What we want is a rotor sheet for an eight-pole servo motor: 180 mm of stacked iron on a 55 mm shaft, and 216,000 sheets a year.

It turns at 1,500 rpm inside a 110 mm stator bore with 36 slots; keep a 0.7 mm gap. The magnets are blocks 28 × 4.5 × 45 mm, glued, eight round the rotor and four in a row. They must not rely on glue alone against flying out.

A key 8 mm wide stands 3 mm out of the shaft and drives the stack at up to 96 N m. Cogging must be low, and I want only one sheet design in the store.

Magnets buried in pockets are held by the iron itself, so no sleeve is needed. The sheet is M400-50A, 0.5 mm, stamped in a progressive die; the outside is 108.6 mm.

Each pocket is 0.2 mm larger than its magnet for glue. It runs on past the magnet at both ends as an air barrier, leaving a bridge of only about 1 mm to the rim. That thin iron saturates and leaks little flux. At 1,500 rpm a 43 g magnet pulls outward with 0.043 × 157² × 0.048 = 51 N, and the iron outside it adds nearly as much, still a light load for two bridges 45 mm long.

With 36 slots and eight poles, cogging repeats every 5°. I split the stack into four packs, stepped by 1.25°. Four key notches, 91.25° apart, give those steps from one sheet: each pack uses the next notch.

The bore is 54.94 mm for a press fit. Eight 8 mm holes lie between the poles.

CAD program (CadQuery, mm):

```python
"""Rotor lamination."""

import math
import cadquery as cq

ROTOR_KEY_W, ROTOR_KEY_H, ROTOR_KEY_DEPTH = 8, 7, 4
SEAT_D = 55
SHEET_T = 0.5
STATOR_BORE = 110
AIR_GAP, POLES, PACKS, SKEW, ROTOR_PRESS = 0.7, 8, 4, 1.25, 0.06
MAGNET_W, MAGNET_T, MAGNET_R, GLUE_GAP, MAGNET_PLAY, BARRIER_W = 28, 4.5, 48.2, 0.05, 0.2, 17.3
VENT_D = 8
VENT_PCD = 74
ROTOR_D, ROTOR_BORE = STATOR_BORE - 2 * AIR_GAP, SEAT_D - ROTOR_PRESS
PACK_STEP = 360 / PACKS + SKEW  # each pack sits on the key with the next of its four notches


def polar(radius, angle):
    return radius * math.cos(math.radians(angle)), radius * math.sin(math.radians(angle))


def circle_of(pcd, count, first=0):
    return [polar(pcd / 2, first + 360 * k / count) for k in range(count)]


def turned(points, angle):
    """Outline points turned about the origin; a corner's radius stays with it."""
    c, s = polar(1, angle)
    return [(x * c - y * s, x * s + y * c, *rest) for x, y, *rest in points]


def rounded(points):
    """A sheet-thick shape through points; a third number rounds that corner."""
    shape = cq.Workplane("XY").polyline([p[:2] for p in points]).close().extrude(SHEET_T)
    for p in points:
        if len(p) == 3:
            shape = shape.edges(cq.selectors.NearestToPointSelector((p[0], p[1], SHEET_T / 2))).fillet(p[2])
    return shape


def key_notches(play=0.15):
    """One notch for each pack, so that the key sets the packs' steps."""
    inside, top, half = SEAT_D / 2 - 2, SEAT_D / 2 - ROTOR_KEY_DEPTH + ROTOR_KEY_H + 2 * play, (ROTOR_KEY_W + play) / 2
    return [turned([(inside, -half), (top, -half, 0.4), (top, half, 0.4), (inside, half)], -PACK_STEP * pack) for pack in range(PACKS)]


def pocket_outline():
    """A magnet's pocket along +X, with a flux barrier at each end under a 1 mm bridge."""
    outer = MAGNET_R + MAGNET_T / 2 + GLUE_GAP
    inner, half = outer - MAGNET_T - MAGNET_PLAY, (MAGNET_W + MAGNET_PLAY) / 2
    side = [(inner, half), (inner + 1, half), (inner + 1, BARRIER_W, 0.5), (outer, BARRIER_W, 0.5)]
    return side + [(p[0], -p[1], *p[2:]) for p in side[::-1]]


VENT_HOLES = circle_of(VENT_PCD, POLES, 180 / POLES)

pocket, notches = rounded(pocket_outline()), [rounded(notch) for notch in key_notches()]
lamination = (
    cq.Workplane("XY")
    .circle(ROTOR_D / 2)
    .circle(ROTOR_BORE / 2)
    .pushPoints(VENT_HOLES)
    .circle(VENT_D / 2)
    .extrude(SHEET_T)
)
for pole in range(POLES):
    lamination = lamination.cut(pocket.rotate((0, 0, 0), (0, 0, 1), 360 * pole / POLES))
for notch in notches:
    lamination = lamination.cut(notch)

result = lamination
```
